Two woven steel meshes make up the microphone's grille, a domed front and a sleeve behind. They meet edge to edge, both 39.6 mm across the outside and 1.2 mm thick. Design the ring that joins them. Take the meeting line as datum.

The ring also carries a rubber bumper, 2.6 mm wide and 1.3 mm thick, with a free bore of 40.4 mm. The bumper has to stand proud and stay put when the grille is knocked or dragged out of a case. The joint will be soldered, and the cut wire ends must be covered. Whole grille, rubber included: no more than 50 mm across. Stage sweat and stick hits apply. Yearly need, 20,000.

Both meshes go inside the ring, so their cut ends are covered. The bore is 39.7 mm, which leaves 0.05 mm all round for solder to creep in. At 4.2 mm wide it laps each mesh by 2.1 mm.

The bumper gets a groove 2.6 mm wide, the same as the rubber, with a floor 41.2 mm across. That stretches the 40.4 mm bore by 2 percent, enough to keep it seated. The lips either side are 0.8 mm wide and stand 0.4 mm above the floor at 42 mm diameter. They stop the rubber rolling off sideways, while most of its thickness stays outside them. Under the groove the wall is still 0.75 mm.

I use brass because it solders easily to plated wire and takes nickel. Bore, outside and groove are all open to the tool from one end, so it is turned from tube in a single chucking and then plated.

The model, in CadQuery:

```python
"""Band."""

import cadquery as cq

MESH_R = 19.8
BAND_W = 4.2
BAND_R = 21
GROOVE_R = 20.6
BUMPER_W = 2.6
BUMPER_R = 21.5
SOLDER_GAP = 0.05


def ring(outer, inner, height):
    return cq.Workplane("XY").circle(outer).circle(inner).extrude(height)


band = (
    ring(BAND_R, MESH_R + SOLDER_GAP, BAND_W)
    .translate((0, 0, -BAND_W / 2))
    .cut(ring(BUMPER_R, GROOVE_R, BUMPER_W).translate((0, 0, -BUMPER_W / 2)))
)

result = band
```
